- Sliding bar with which a hand turns the screw of a bench vise.
- It slides through an 11.5 mm cross hole in a screw head 25 mm in diameter, and must not fall out of it.
- A separate 20 mm ball closes its lower end after fitting. The ball has an M8 thread 11.5 mm deep and a flat 11.1 mm wide, 8.3 mm from its centre. The thread's mouth is countersunk at 90° to 9.7 mm.
- The screw's axis is 79 mm above the bench. When the vise is swung in over the bench, the centred bar must still turn freely.
- Needed at the screw: about 22 N m from 200 N of hand force, with the bar slid to one end.
- Bare hands, damp air; 20,000 a year.

The bench sets the length: a centred bar may reach less than 79 mm each way. With 20 mm balls at 135 mm centres it reaches 77.5. Slid to one end, the far ball is 114 mm from the screw's axis, so 200 N gives 22.9 N m.

A rod of 11.1 mm slides in the 11.5 mm hole. At the head's surface, 102 mm from the ball's centre, 200 N bends it to about 152 MPa, which drawn low-carbon steel can take.

One ball is headed from the rod itself, which saves a joint. The other end must pass the hole, so it is reduced to an M8 stud 9.5 mm long, with a short neck that lets the shoulder close on the ball's flat. The thread is rolled. Thread locker goes on it at fitting, or the hand would in time unscrew the ball and the bar would fall out. Cold-heading steel C10C is soft enough for both the ball and the stud, and nickel keeps rust off the hand.

The part in build123d (millimetres):

```python
"""Handle. The upper ball is headed on the rod; the lower one is screwed on once the rod is through the screw's head."""

import math
from build123d import *

HANDLE_D, BALL_D, BALL_SPAN = 11.1, 20, 135
STUD_D, STUD_PITCH, STUD_L, STUD_NECK_D = 8, 1.25, 9.5, 7.2  # M8 into the lower ball
BALL_FLAT = math.sqrt(BALL_D**2 - HANDLE_D**2) / 2
ROD_END = BALL_SPAN / 2 - BALL_FLAT


def outline(*corners, on=Plane.XZ):
    """A sketch through corners (u, v) or (u, v, radius)."""
    with BuildSketch(on) as sketch:
        Polygon(*(c[:2] for c in corners), align=None)
        for u, v, *radius in corners:
            if radius:
                fillet(sketch.vertices().sort_by_distance((u, v))[0], radius[0])
    return sketch.sketch


neck, tip = -ROD_END - STUD_PITCH, -ROD_END - STUD_L
with BuildPart() as rod:
    revolve(outline((0, BALL_SPAN / 2), (HANDLE_D / 2, BALL_SPAN / 2), (HANDLE_D / 2, -ROD_END), (STUD_NECK_D / 2, -ROD_END), (STUD_NECK_D / 2, neck),
                    (STUD_D / 2, neck), (STUD_D / 2, tip), (0, tip)), Axis.Z)
    with Locations((0, 0, BALL_SPAN / 2)):
        Sphere(BALL_D / 2)

result = rod.part
```
